- Covers the electrical bay in the side of a driverless cart; fitters take it off for service.
- Datum: floor level, middle of the bay; x along the cart, z up. Its back lies on the frame.
- Frame threads: M5 at x = ±609, z = 87 and 492.
- Next panels begin at x = ±627. The frame's lower edge is at z = 60; post pads and their welds begin at z = 529. The posts' feet hang down to z = 515 at x = ±450 to ±550, 25 mm in front of the frame face.
- Battery isolator: its 42 mm handle ends level with the frame face at x = −190, z = 185. A gloved hand must turn it with the cover on.
- Cooling: 60 m³/h drawn in and let out again.
- Dust, oil, the odd knock. 20 a year.

Twenty a year suits a flat laser-cut blank, since every opening comes out of one cutting run. DC01 sheet of 2 mm gives 1,246 x 462 mm, with 4 mm gaps to the next panels, at about 8 kg.

Air passes through two fields of 23 mm square vents at 35 mm pitch. The 114 openings make 603 cm², so 60 m³/h, in through half of them and out through the rest, moves at only 0.6 m/s. A window of 132 x 97 mm takes the space of twelve vents and leaves over 40 mm to the left and right of the isolator's handle for fingers.

Two hand slots of 120 x 48 mm near the top let one person take the panel off. Its top edge reaches 7 mm up behind the posts' feet, so it slides down 10 mm first and then comes straight out. The four screw holes are 5.9 mm instead of 5.5, because the threads sit in a welded frame. That gives a screw only 0.45 mm each way, and welding can shift the threads by 1 mm or more. So the frame's designer is asked to leave these four threads out until the frame is welded, and then to have them marked through a bare panel, drilled 4.2 mm and tapped M5. Paint protects it. Left square, the cut edges could cut a hand in a slot or the window, so they are brushed to about R0.3 before painting; the program draws them square.

The part in build123d (millimetres):

```python
"""Side panel."""

from build123d import *

CLEARANCE = 60
DECK_Z = 665
DECK_T = 10
FRAME_TOP = DECK_Z - DECK_T
STRIP_T = 5
STRIP_H = 118
SILL_Z, SILL_H = FRAME_TOP - STRIP_H + STRIP_T, 20  # floor of a recess in the cart's ends, and height of the band of body below it; every panel's top edge lies under that band
PANEL_T = 2
PANEL_TOP = SILL_Z - SILL_H
PANEL_INSET, PANEL_SCREW_ZS = 14, (87, 492)
SIDE_PANEL_W = 1246
VENT, VENT_PITCH, VENT_COLUMNS, VENT_ROWS, VENT_X, VENT_Z = 23, 35, 9, 7, 245, 224
HAND_W, HAND_H, HAND_R, HAND_Z = 120, 48, 18, 442
ISOLATOR_WINDOW, ISOLATOR_WINDOW_AT = (132, 97), (1.5 * VENT_PITCH - VENT_X, VENT_Z - VENT_PITCH)  # in place of 4 x 3 vents
CLEAR = {3: 3.4, 4: 4.5, 5: 5.5, 6: 6.6, 8: 9, 10: 11, 12: 13.5, 16: 17.5}
CUT = Mode.SUBTRACT


def panel_screws(width):
    return [(s * (width / 2 - PANEL_INSET), z) for s in (-1, 1) for z in PANEL_SCREW_ZS]


def panel_blank(width, screw, hand_slots=True):
    """A service panel in front of y = 0. Its cut edges are brushed to about R0.3 before painting, and drawn square."""
    with BuildSketch(Plane.XZ) as outline:
        with Locations((0, CLEARANCE)):
            Rectangle(width, PANEL_TOP - CLEARANCE, align=(Align.CENTER, Align.MIN))
        fillet(outline.vertices(), 2)
        if hand_slots:
            with Locations((-VENT_X, HAND_Z), (VENT_X, HAND_Z)):
                RectangleRounded(HAND_W, HAND_H, HAND_R, mode=CUT)
        with Locations(*panel_screws(width)):
            Circle(CLEAR[screw] / 2 + 0.2, mode=CUT)  # the frame's threads are marked through these once it is welded
    extrude(outline.sketch, PANEL_T)


def vent_fields():
    with Locations(Plane.XZ):
        with Locations((-VENT_X, VENT_Z), (VENT_X, VENT_Z)):
            with GridLocations(VENT_PITCH, VENT_PITCH, VENT_COLUMNS, VENT_ROWS):
                Box(VENT, VENT, 4 * PANEL_T, mode=CUT)


window = ISOLATOR_WINDOW
at = ISOLATOR_WINDOW_AT

with BuildPart() as sheet:
    panel_blank(SIDE_PANEL_W, 5)
    vent_fields()
    with BuildSketch(Plane.XZ):
        with Locations(at):
            RectangleRounded(*window, 3)
    extrude(amount=PANEL_T, mode=CUT)

result = sheet.part
```
